A 66 kg spraying drone lands on two parallel runners, one on each side. Two legs meet each runner, 80 mm fore and aft of its middle, in clamped tee joints for 25 mm tube; each joint grips 22 mm either side of the leg's axis and has an M4 bolt through the runner. The drone must stand on a 15 degree bank, nose up or down, with its centre of gravity up to 650 mm above the ground. The worst landing puts half the weight, 325 N, on one end of a runner. Soft sleeves will be pushed over the ends. Stubble, mud and pesticide are normal. We need 600 a year.

On a 15 degree bank the centre of gravity moves 650 x tan 15 = 174 mm, so the runner must reach further than that from its middle. I make it 600 mm long. Its 300 mm each way holds to about 25 degrees and leaves something for touching down while still moving.

The joints set the 25 mm diameter. With a 1.2 mm wall, 325 N at the tip and 198 mm out from the joint's edge gives 64 N m, or 126 MPa. 7075-T6 yields near 500, so a landing several times harder leaves it straight.

It is drawn tube, sawn to length, with two 4.2 mm cross holes drilled in a jig at ±80 mm. The straight, plain ends let the soft sleeves slide on. Anodising protects it from mud and spray.

The part in CadQuery (millimetres):

```python
"""Skid."""

import cadquery as cq

SIDES = (1, -1)
LEG_Y = 80
LEG_D = 25
LEG_WALL = 1.2
SKID_L = 600


def tube(d, wall, x0, x1):
    return (
        cq.Workplane("YZ", origin=(x0, 0, 0))
        .circle(d / 2)
        .circle(d / 2 - wall)
        .extrude(x1 - x0)
    )


def crosswise(points, d=LEG_D):
    return cq.Workplane("XY").pushPoints(points).circle(4.2 / 2).extrude(d, both=True)


SKID_SPAN = (-SKID_L / 2, SKID_L / 2)
SKID_HOLES = [(s * LEG_Y, 0) for s in SIDES]

result = tube(LEG_D, LEG_WALL, *SKID_SPAN).cut(crosswise(SKID_HOLES))
```
